Under the moving platform of a fast picking robot, this housing holds the spindle that carries the gripper. Operators turn the spindle by hand, 45° each way and no further, then clamp it. Heights count down from the platform's underside. The platform has a 35 mm spigot, 2.8 long, and three M5 screws on a 58 mm circle. Two 6003 bearings (17 x 35 x 10) sit between 3 and 23; below them the spindle is 22 mm thick. Its flange turns from 41 down, and a 5 mm dowel stands 4 up from it at a radius of 15.75. Gripper and goods, 4 kg, are shaken at 40 m/s², 130 mm below the bearings' middle. Low mass counts. One a cell, 40 a year.

The shaking load is 4 x 40 = 160 N and tips the spindle with 160 x 0.13 = 21 N m. Two bearings 10 mm apart would each take 2.1 kN. So the bore below them is 22.06, close round the 22 mm shank, and an M6 clamp screw presses the shank against it: the collar bears the clamping, not the bearings.

The part is turned from 6061, 75 in diameter and 40 long. One 35 mm bore takes both bearings and the platform's spigot, which keeps them in line. Three blind pockets, 14 wide and 22 deep, save mass between the M5 threads and leave 3 mm of wall on either side.

An arc slot in the underside, 6 wide and 4 deep, guides the dowel and ends the swing at 45° each way. The clamp screw's hole is 9 mm above the underside, below the pockets, and its outer 10 mm are drilled clear.

CAD program (CadQuery, mm):

```python
"""Collar. z points up, and the platform's underside lies at z = -27."""

from math import asin, cos, degrees, radians, sin
import cadquery as cq

PITCH = {3: 0.5, 4: 0.7, 5: 0.8, 6: 1, 8: 1.25, 10: 1.5, 12: 1.75, 24: 3}
CORE = {3: 2.5, 4: 3.3, 5: 4.2, 6: 5, 8: 6.8, 10: 8.5, 12: 10.2, 24: 21}
CLEAR = {3: 3.4, 4: 4.5, 5: 5.5, 6: 6.6, 8: 9, 10: 11, 12: 13.5, 24: 26}
LEAD = 0.5  # lead-in chamfer of seats and spigots
BEAM_D = 20
PLATFORM_CONE = 17
PLATFORM_BORE = 30
COLLAR_D, COLLAR_L, COLLAR_CIRCLE, COLLAR_SCREWS, COLLAR_THREAD = 75, 40, 58, (60, 180, 300), 13
COLLAR_BORE = 22.06  # close round the shank, so that it bears the clamp screw and the bearings don't
COLLAR_Z = -BEAM_D / 2 - PLATFORM_CONE
COLLAR_POCKETS = (14, 22, 55, (0, 120, 240))
BEARING = (17, 35, 10)
BEARING_Z = COLLAR_Z - 3 - 2 * BEARING[2]
CLAMP_Z = COLLAR_Z - COLLAR_L + 9
TOOL_SWING, SWING_SLOT = 45, (6, 4)  # the tool's dowel runs in a slot under the collar, so that the air tubes can't be wound up
TOOL_CIRCLE = 31.5
TOOL_DOWEL = 0


def polar(r, angle):
    return r * cos(radians(angle)), r * sin(radians(angle))


def circle_of(d, angles):
    return [polar(d / 2, a) for a in angles]


def tap(places, d, depth):
    """A blind thread, drilled three pitches deeper."""
    return places.cboreHole(CORE[d], d, depth, depth + 3 * PITCH[d])


def turn(profile):
    """Revolves (radius, z) corners about z."""
    return cq.Workplane("XZ").polyline(profile).close().revolve(360, (0, 0, 0), (0, 1, 0))


def swing_slot(z=0):
    ends = TOOL_SWING - degrees(asin((SWING_SLOT[0] - 5) / TOOL_CIRCLE))
    start, end = TOOL_DOWEL - ends, TOOL_DOWEL + ends
    inner, outer = (TOOL_CIRCLE - SWING_SLOT[0]) / 2, (TOOL_CIRCLE + SWING_SLOT[0]) / 2
    return (
        cq.Workplane("XY", origin=(0, 0, z))
        .moveTo(*polar(outer, start))
        .threePointArc(polar(outer, TOOL_DOWEL), polar(outer, end))
        .tangentArcPoint(polar(inner, end), relative=False)
        .threePointArc(polar(inner, TOOL_DOWEL), polar(inner, start))
        .tangentArcPoint(polar(outer, start), relative=False)
        .close()
    )


r, top, bottom, seat = COLLAR_D / 2, COLLAR_Z, COLLAR_Z - COLLAR_L, BEARING[1] / 2
top_plane = cq.Workplane("XY", origin=(0, 0, top))
clamp_plane = cq.Workplane("YZ", origin=(r, 0, CLAMP_Z))

collar = turn([(COLLAR_BORE / 2, bottom), (r - LEAD, bottom), (r, bottom + LEAD), (r, top), (seat + LEAD, top), (seat, top - LEAD), (seat, BEARING_Z),
               (PLATFORM_BORE / 2, BEARING_Z), (PLATFORM_BORE / 2, BEARING_Z - 1), (COLLAR_BORE / 2, BEARING_Z - 1)])
collar = tap(collar.copyWorkplane(top_plane).pushPoints(circle_of(COLLAR_CIRCLE, COLLAR_SCREWS)), 5, COLLAR_THREAD)
collar = collar.copyWorkplane(top_plane).pushPoints(circle_of(*COLLAR_POCKETS[2:])).hole(*COLLAR_POCKETS[:2])
collar = collar.cut(swing_slot(bottom).extrude(SWING_SLOT[1]))
collar = collar.copyWorkplane(clamp_plane).pushPoints([(0, 0)]).cboreHole(6, CLEAR[6], 10, r)

result = collar
```
